Four pads per saw, 1600 a year, steady the band next to the cut, two at each guide. Measure sideways from the band's middle plane and upward from the tooth tips.

- Band: 0.9 mm thick, 27 high.
- Wear face: a carbide blank 20 high, 12 wide and 2 thick, brazed to the pad. It faces the band at 0.5 mm from the plane. It must stay clear of the teeth and gullets, which take up the lowest 3 mm.
- Guide block above: flat underside at 42 mm, with an upright M5 thread 14 mm from the plane.
- A 32 mm thrust bearing turns beside the pad; its axis is 24 mm from the pad's middle along the band.

The twisted band can press on the carbide's lower edge with about 300 N. Coolant and chips all round.

The screw is above and to the side, and the wear face is below, so the pad is an L. A foot 8 mm thick lies under the guide block and takes the M5 screw from below, where a key can reach it. A stem reaches down beside the band.

The carbide sits from 8 to 28 mm above the tooth tips. That is 5 mm clear of the gullets and just past the band's back edge. Its face leaves 0.05 mm on each side of the band. The steel behind it starts 2.5 mm from the plane, so only carbide can touch.

The stem is 12 mm wide, like the blank, and 5.5 thick. 300 N at the carbide's lower edge acts 26 mm below the foot and bends it to 7800 / 60.5 = 129 N/mm². C45 carries that and brazes well. The 12 mm width also leaves 2 mm to the thrust bearing.

With only flat faces and one 5.5 mm hole, it is milled from a block.

CAD program (OpenSCAD, mm):

```openscad
// Guide pad. y counts from the band's middle plane. z = 0 lies 2 mm above the
// tooth tips, so each height here is 2 less than one measured from the tips.

$fn = 96;

SEAT_Z = [40, 92];
CARBIDE = [12, 2, 20];
CLEAR_5 = 5.5;
eps = 0.01;


// A hole down from the origin.
module drill(d, depth) {
    translate([0, 0, -depth - eps])
        cylinder(d = d, h = depth + 2 * eps);
}


// Corners (y, z) extruded along x.
module prism_x(span, corners) {
    translate([span[0], 0, 0])
        rotate([90, 0, 90])
            linear_extrude(span[1] - span[0])
                polygon(corners);
}


module pad() {
    difference() {
        prism_x([-6, 6], [
            [0.5 + CARBIDE[1], 6],
            [8, 6],
            [8, SEAT_Z[0] - 8],
            [21, SEAT_Z[0] - 8],
            [21, SEAT_Z[0]],
            [0.5 + CARBIDE[1], SEAT_Z[0]]
        ]);
        translate([0, 14, SEAT_Z[0]])
            drill(CLEAR_5, 8);
    }
}

pad();
```
